Design a robot's hollow forearm, 3,000 a year, sealed against coolant. Datum: wrist centre; x forward, y along the wrist axis, z up.

Rear, x = −338: 64 mm pilot, eight M3 on 74 mm.
Front: a wrist 62 wide, 35 in radius, with a head 64 thick reaching 80 mm, swings ±135° in a fork.
Wrist drive, +y: ring face at y = 32, 46 mm bore, ten M3 screws on 51.5, flange 57.5 × 2 flush at y = 39.
Pivot, −y: 30.5 mm bore, six M3 on 39.

Two motors, 40 mm square and 78 long, lie across at x = −123.7 and −169.5. Their plates sit on y = +39 and −39, with M4 screws at x = −115.7 and −161.5, z = ±28. Covers seal on both planes, with M4 at (−225, ±11), (−127, ±40.5), (−22, ±28.5). Four leads enter along x.

Peak loads: 178 N m bending at the rear, 44 N m at the wrist.

A closed, hollow link with a fork suits gravity die casting in A356 with two sand cores, one for the body and one for the fork. Machined faces carry 1.5 mm of stock.

The rear is a round neck, 94 mm across at its waist, with a 4.5 mm wall: 178,000 / 27,000 mm³ = 7 MPa. It runs into a body about 96 mm high with flat sides at y = ±39, where plates and covers seat. A window of 98 × 44 mm through both sides admits the motors.

The fork's cheeks are 66 mm apart, 1 mm clear of the head on each side, and 6 mm thick. The driven cheek takes the wrist torque alone. Where the front cover threads weaken it, 44,000 / 3,300 mm³ is 13 MPa. The body's front is hollowed so that the head can swing back. Two holes in the side wall take a tie for the leads.

The model, in build123d:

```python
"""Forearm."""

import math
from collections import namedtuple
from functools import cache
from build123d import *

FOREARM_LENGTH = 440
STOCK = 1.5  # on the machined faces of gravity castings
PRINT = 20  # length of core prints
LEAD_IN = 0.5
CORE_RADIUS = 3
JOINT_GAP = 1
PITCH = {3: 0.5, 4: 0.7, 5: 0.8, 6: 1, 8: 1.25}
CLEARANCE = {3: 3.4, 4: 4.5, 5: 5.5, 6: 6.6, 8: 9, 10: 11}
DRILL_POINT = 140
JIG_POINT = 118
ZERO_PIN = 3  # a two-pin gauge enters a pair of such holes across a joint only when that axis stands at zero
Holes = namedtuple("Holes", "plane points d depth kind through point", defaults=("drill", False, DRILL_POINT))
Seat = namedtuple("Seat", "plane d depth fit", defaults=(True,))


def right(y, x=0, z=0):
    """Faces -y at that distance from the middle; its coordinates are x and z."""
    return Plane((x, -y, z), (1, 0, 0), (0, -1, 0))


def left(y, x=0, z=0):
    """Faces +y; its coordinates are x and -z."""
    return Plane((x, y, z), (1, 0, 0), (0, 1, 0))


def front(x, z=0):
    """Faces +x; its coordinates are y and z."""
    return Plane((x, 0, z), (0, 1, 0), (1, 0, 0))


def rear(x, z=0):
    """Faces -x; its coordinates are -y and z."""
    return Plane((x, 0, z), (0, -1, 0), (-1, 0, 0))


def polar(r, angle):
    return r * math.cos(math.radians(angle)), r * math.sin(math.radians(angle))


def radial(plane, angle, r, along=0):
    """Faces outward from the plane's normal, at that angle from its first axis."""
    out = plane.from_local_coords((*polar(1, angle), 0)) - plane.origin
    return Plane(plane.origin + plane.z_dir * along + out * r, plane.z_dir, out)


def zero_hole(plane, angle, r):
    return Holes(radial(plane, angle, r + 0.5), [(0, 0)], ZERO_PIN, ZERO_PIN, point=JIG_POINT)


def bolt_circle(d, count, start=0):
    return [polar(d / 2, start + 360 * k / count) for k in range(count)]


def flipped(points):
    """Points or outline circles, mirrored about their first axis."""
    return [(p[0], -p[1], *p[2:]) for p in reversed(points)]


def oblong(width, height, r, u=0, v=0):
    """The corner circles of a rounded rectangle."""
    return [(u + a * (width / 2 - r), v + b * (height / 2 - r), r) for a, b in ((1, -1), (1, 1), (-1, 1), (-1, -1))]


def belt_centres(length, pitch, small, large):
    """Centre distance of a timing belt on two pulleys."""
    straight = length - pitch * (small + large) / 2
    return (straight + math.sqrt(straight**2 - 2 * ((large - small) * pitch / math.pi) ** 2)) / 4


Bend = namedtuple("Bend", "pitch body spigot back seat race race_start race_end output sleeve flange flange_thick floor bore circle out_circle")
BEND_UNIT = Bend(43, 60, 48, 12.5, 15, 52, 20, 24.5, 57, 46, 57.5, 2, 36, 21, 54, 51.5)
Hat = namedtuple("Hat", "pitch body neck flange length pilot pilot_height circle out_circle screw count shaft bore tail tube_circle")
ROLL_UNIT = Hat(43, 60, 15, 80, 29, 64, 6, 54, 74, 3, 8, 20, 16, 24.5, 26)
Pulley = namedtuple("Pulley", "pitch teeth bore width rim boss_d boss outboard", defaults=(False,))
WRIST_PINION, WRIST_WHEEL = Pulley(3, 25, 8, 8, 0.8, 12.5, 2.5), Pulley(3, 30, 8, 8, 0.8, 12.5, 2.5, True)
TURN_PINION, TURN_WHEEL = WRIST_PINION._replace(teeth=28), WRIST_WHEEL._replace(teeth=20)
ROLL_SPAN, BEND_SPAN = (belt_centres(n, 3, WRIST_PINION.teeth, WRIST_WHEEL.teeth) for n in (141, 330))
TURN_SPAN = belt_centres(411, 3, TURN_WHEEL.teeth, TURN_PINION.teeth)
Ring = namedtuple("Ring", "bore d width")
WRIST_BEARING = Ring(30, 42, 7)
STUB_STEP = 0.5
ELBOW_FRONT = 73
PLATE_EARS = (8, 28)  # of the small motor plates: toward the driven pulley, and to each side
COLLAR_LENGTH = 28
NECK_START = ELBOW_FRONT + JOINT_GAP + COLLAR_LENGTH - FOREARM_LENGTH
NECK_END, NECK_RUN_OUT, NECK_R, NECK_WAIST, NECK_RING = -249, -180, 48.5, 47, 12
FOREARM_OUTLINE = [(0, 0, 34), (-12, 134, -100), (-95, -53, 100), (-190, 7, 40), (-240, 19, 8)]
FOREARM_PANEL = [(0, 0, 19), (-12, 118.8, -100), (-95, -38, 60), (-178, 8, 14), (-188, 10, 6)]  # the covers' flat middle
FOREARM_OUTLINE, FOREARM_PANEL = (half + flipped(half[1:]) for half in (FOREARM_OUTLINE, FOREARM_PANEL))
FOREARM_FACE, FORK_HALF, FOREARM_WALL, FOREARM_CROWN = 39, 33, 4.5, 1.2
FORK_OUTLINE = [(60, 66, 4), (-88, 66, 4), (-68, 32, 12), (-70, 0, -10), (-68, -32, 12), (-88, -66, 4), (60, -66, 4)]  # the room that the wrist swings in
MOTOR_WINDOW = oblong(98, 44, 4, -(BEND_SPAN + TURN_SPAN) / 2)
CLAMP_PADS = ((-225, 12), (-39, 18.5))
CLAMP_HOLES = 22
FOREARM_SCREWS = [(x, s * z) for s in (1, -1) for x, z in ((CLAMP_PADS[0][0], CLAMP_HOLES / 2), (-127, 40.5), (-22, 28.5))]
BEND_FACE = FORK_HALF - JOINT_GAP
NECK_SEAT = Seat(rear(NECK_START), ROLL_UNIT.pilot, NECK_RING)
NECK_TAPS = Holes(rear(NECK_START), bolt_circle(ROLL_UNIT.out_circle, ROLL_UNIT.count), 3, 9, "tap")
FOREARM_SIDES = (left(FOREARM_FACE), right(FOREARM_FACE))
CUP_SEAT = FOREARM_FACE - BEND_UNIT.flange_thick
CUP_RECESS = Seat(FOREARM_SIDES[0], BEND_UNIT.flange + 0.5, BEND_UNIT.flange_thick, False)
FORK_SEATS = [Seat(left(CUP_SEAT), BEND_UNIT.sleeve, CUP_SEAT - BEND_FACE + STOCK), Seat(FOREARM_SIDES[1], WRIST_BEARING.bore + STUB_STEP, FOREARM_FACE - BEND_FACE + STOCK)]
FORK_HOLES = Holes(FORK_SEATS[0].plane, bolt_circle(BEND_UNIT.out_circle, 10, 18), CLEARANCE[3], CUP_SEAT - BEND_FACE, through=True)
FORK_CIRCLE = 39
FORK_TAPS = Holes(FOREARM_SIDES[1], bolt_circle(FORK_CIRCLE, 6), 3, FOREARM_FACE - FORK_HALF, "tap", True)
TIE_HOLES = Holes(FOREARM_SIDES[1], [(-214, s * 6.5) for s in (1, -1)], 6, FOREARM_WALL, through=True)  # a tie through them holds the wrist leads to the wall
FORK_ZERO = zero_hole(right((FOREARM_FACE + FORK_HALF) / 2), -90, FOREARM_OUTLINE[0][2])
FOREARM_COVER_TAPS = [Holes(side, FOREARM_SCREWS, 4, 7.5, "tap") for side in FOREARM_SIDES]
MOTOR_PLATE_TAPS = [Holes(side, [(PLATE_EARS[0] - span, s * PLATE_EARS[1]) for s in (1, -1)], 4, FOREARM_FACE - FORK_HALF, "tap", True) for side, span in zip(FOREARM_SIDES, (BEND_SPAN, TURN_SPAN))]


def tangents(circles, inset=0):
    """For each circle of an anticlockwise outline: where the outline meets it, the middle of its arc, where it leaves, and its radius."""
    circles = [(u, v, r - inset) for u, v, r in circles]
    normals = []
    for (u, v, r), (u2, v2, r2) in zip(circles, circles[1:] + circles[:1]):
        normals.append(math.atan2(v2 - v, u2 - u) - math.acos((r - r2) / math.hypot(u2 - u, v2 - v)))
    arcs = []
    for k, (u, v, r) in enumerate(circles):
        start = normals[k - 1]
        turn = (normals[k] - start) % math.tau if r > 0 else -((start - normals[k]) % math.tau)
        arcs.append((*((u + r * math.cos(start + turn * f), v + r * math.sin(start + turn * f)) for f in (0, 0.5, 1)), r))
    return arcs


def outline(circles, plane=Plane.XY, inset=0):
    arcs = tangents(circles, inset)
    with BuildSketch() as sketch:
        with BuildLine():
            for arc, following in zip(arcs, arcs[1:] + arcs[:1]):
                ThreePointArc(*arc[:3])
                Line(arc[2], following[0])
        make_face()
    return plane * sketch.face()


def disc(d, plane=Plane.XY, at=(0, 0)):
    with BuildSketch() as sketch:
        with Locations(at):
            Circle(d / 2)
    return plane * sketch.face()


def chamfered(corners):
    """The points of a turned section from its corners (radius, z) or (radius, z, chamfer)."""
    points = []
    for k, (r, z, *size) in enumerate(corners):
        for other in (corners[k - 1], corners[(k + 1) % len(corners)]) if size else ():
            share = size[0] / math.hypot(other[0] - r, other[1] - z)
            points.append((r + (other[0] - r) * share, z + (other[1] - z) * share))
        if not size:
            points.append((r, z))
    return points


def half_section(corners, plane=Plane.XY):
    """Half the section of a round piece whose axis is the plane's normal."""
    with BuildSketch() as sketch:
        with BuildLine():
            Polyline(*chamfered(corners), close=True)
        make_face()
    return plane * (Plane.XZ * sketch.face())


def normal(plane):
    return Axis(plane.origin, plane.z_dir)


def pilot_hole(holes):
    """Diameter and full depth of the drill that starts these holes."""
    if holes.kind == "tap":
        return round(holes.d - PITCH[holes.d], 1), holes.depth + 2 * PITCH[holes.d]
    return (round(holes.d - 0.2, 1), holes.depth + 1) if holes.kind == "ream" else (holes.d, holes.depth)


def drill(*patterns):
    """Cuts patterns of holes in the part being built."""
    cutters = []
    for holes in patterns:
        d, depth = pilot_hole(holes)
        corners = [(0, 0), (holes.d / 2, 0), (holes.d / 2, -holes.depth)]
        if holes.through or holes.kind == "counterbore":
            corners += [(0, -holes.depth)]
        else:
            corners += [(d / 2, -holes.depth), (d / 2, -depth)] * (d < holes.d) + [(0, -depth - d / 2 / math.tan(math.radians(holes.point / 2)))]
        cutter = Solid.revolve(half_section(corners), 360, Axis.Z)
        cutters += [holes.plane * Pos(*point) * cutter for point in holes.points]
    add(cutters, mode=Mode.SUBTRACT)


def bore(*seats):
    """Cuts round seats in the part being built; those that fit have a lead-in."""
    for seat in seats:
        r = seat.d / 2
        mouth = [(r + LEAD_IN, 0), (r, -LEAD_IN)] if seat.fit else [(r, 0)]
        revolve(half_section([(0, 0), *mouth, (r, -seat.depth), (0, -seat.depth)], seat.plane), normal(seat.plane), mode=Mode.SUBTRACT)


def core_section(seats, past=2):
    """The core that leaves stock in a row of stepped seats, with its print."""
    corners, z = [(0, PRINT), (seats[0].d / 2 - STOCK, PRINT)], 0
    for seat, following in zip(seats, seats[1:]):
        z -= seat.depth
        corners += [(seat.d / 2 - STOCK, z + STOCK), (following.d / 2 - STOCK, z + STOCK)]
    z -= seats[-1].depth + past
    return half_section([*corners, (seats[-1].d / 2 - STOCK, z), (0, z)], seats[0].plane)


def eased(core, axis, *ends):
    """Rounds the rims of a core's flat ends, so that the casting has fillets there."""
    faces = core.faces().filter_by(axis).sort_by(axis)
    return core.solid().fillet(CORE_RADIUS, [edge for end in ends for edge in faces[end].edges()])


@cache
def forearm_form():
    half = FOREARM_FACE + STOCK
    with BuildPart() as form:
        neck = [(0, NECK_START - STOCK), (NECK_R, NECK_START - STOCK), (NECK_WAIST + 0.5, NECK_START + 30), (NECK_WAIST, NECK_RUN_OUT), (0, NECK_RUN_OUT)]
        revolve(half_section(neck, Plane((0, 0, 0), (0, 0, -1), (1, 0, 0))), Axis.X)
        for side in (left, right):
            extrude(outline(oblong(100, 100, 1, NECK_END + STOCK + 50), side(half)), 10, taper=-3, mode=Mode.SUBTRACT)
        loft([outline(FOREARM_OUTLINE, right(y), inset) for y, inset in ((-half, 0), (0, -FOREARM_CROWN), (half, 0))], ruled=True)
    return form.part


@cache
def fork_room():
    with BuildPart() as room:
        extrude(outline(FORK_OUTLINE, right(0)), FORK_HALF, both=True)
        extrude(disc(BEND_UNIT.output, left(BEND_FACE - STOCK)), 5, mode=Mode.SUBTRACT)
        extrude(disc(WRIST_BEARING.bore - 2 * STOCK, right(0)), FOREARM_FACE + PRINT, both=True)
        extrude(disc(BEND_UNIT.sleeve - 2 * STOCK, left(0)), FOREARM_FACE + PRINT)
    return room.part


@cache
def forearm_room():
    inside, flats = NECK_WAIST - FOREARM_WALL, NECK_END - FOREARM_WALL
    with BuildPart() as room:
        extrude(disc(2 * inside, Plane((NECK_START + NECK_RING, 0, 0), (0, 0, -1), (1, 0, 0))), NECK_RUN_OUT - NECK_START - NECK_RING)
        add(eased(room.part, Axis.X, 0), mode=Mode.REPLACE)
        for side in (left, right):
            extrude(outline(oblong(100, 100, 1, flats + 50), side(FOREARM_FACE - FOREARM_WALL)), 10, taper=-30, mode=Mode.SUBTRACT)
        add(eased(extrude(outline(FOREARM_OUTLINE, right(0), FOREARM_WALL - 0.5), FORK_HALF, both=True, mode=Mode.PRIVATE), Axis.Y, 0, -1))
        extrude(outline(FORK_OUTLINE, right(0), -FOREARM_WALL), FOREARM_FACE, both=True, mode=Mode.SUBTRACT)
        for taps in FOREARM_COVER_TAPS:
            extrude([disc(10, taps.plane, p) for p in taps.points], -12, mode=Mode.SUBTRACT)
        extrude(outline(MOTOR_WINDOW, right(0)), FOREARM_FACE + PRINT, both=True)
        revolve(core_section([NECK_SEAT]), Axis.X)
    return room.part


with BuildPart() as forearm:
    add(forearm_form())
    add([forearm_room(), fork_room()], mode=Mode.SUBTRACT)
    split(bisect_by=front(NECK_START))
    for side in FOREARM_SIDES:
        extrude(outline(oblong(300, 120, 1, NECK_END + 150), side), 10, mode=Mode.SUBTRACT)
    extrude(disc(BEND_UNIT.output + 2, left(BEND_FACE)), -STOCK, mode=Mode.SUBTRACT)
    bore(NECK_SEAT, CUP_RECESS, *FORK_SEATS)
    drill(NECK_TAPS, FORK_HOLES, FORK_TAPS, TIE_HOLES, FORK_ZERO, *FOREARM_COVER_TAPS, *MOTOR_PLATE_TAPS)

result = forearm.part
```
